This ring carries the magnets of a small outrunner motor and closes their magnetic circuit. All heights are from the motor's foot.

Inside it are bonded 14 arc magnets with an outside diameter of 17.56 mm, 2.9 mm wide and 0.18 g each, from height 6.6 to 14.0. Above, it is bonded on a spigot of 17.56 mm, from 13.2 to 15.0, and butts on a shoulder of 18.9 mm diameter, which it should not overhang. Below, the motor's foot has its top at 2.5.

It spins at 37,000 rpm and passes 0.058 N m. Air gap to the stator is only 0.2 mm, so it must be round. It is used outdoors in dry weather and sees dust and damp grass. We need 20,000 a year.

Only a magnetic metal closes the circuit, so the ring is steel. Free-cutting 11SMnPb30 suits a thin part turned at 20,000 a year. It rusts, so it is painted.

The bore is 17.6 mm, which leaves 0.04 mm for adhesive. With the shoulder at 18.9 mm, the wall can be no more than 0.65 mm.

Strength is no issue. The magnets' 2.5 g at 8.25 mm pull with 312 N in all, or 50 N on each cut through the ring. Over 0.65 x 8.8 mm that is 9 MPa, and the ring's own mass adds about 10. Flux is the tight point. Half a magnet's width, 1.45 mm at about 1 T, must return through 0.65 mm, so the steel saturates and some torque is lost. A thinner wall would lose more.

The ring runs from 6.2 to 15.0 and covers the magnets by 0.4 mm below. It is turned from tube in one chucking, which keeps bore and outside concentric.

CAD program (CadQuery, mm):

```python
"""Rotor ring."""

import cadquery as cq

BELL_D, RING_BORE, RING_FROM, RING_TO = 18.9, 17.6, 6.2, 15


def turned(profile):
    """A solid of revolution about z from (diameter, z) points."""
    return (
        cq.Workplane("XZ")
        .polyline([(d / 2, z) for d, z in profile])
        .close()
        .revolve(360, (0, 0), (0, 1))
    )


ring = turned([(RING_BORE, RING_FROM), (BELL_D - 0.6, RING_FROM), (BELL_D, RING_FROM + 0.3), (BELL_D, RING_TO), (RING_BORE, RING_TO)])

result = ring
```
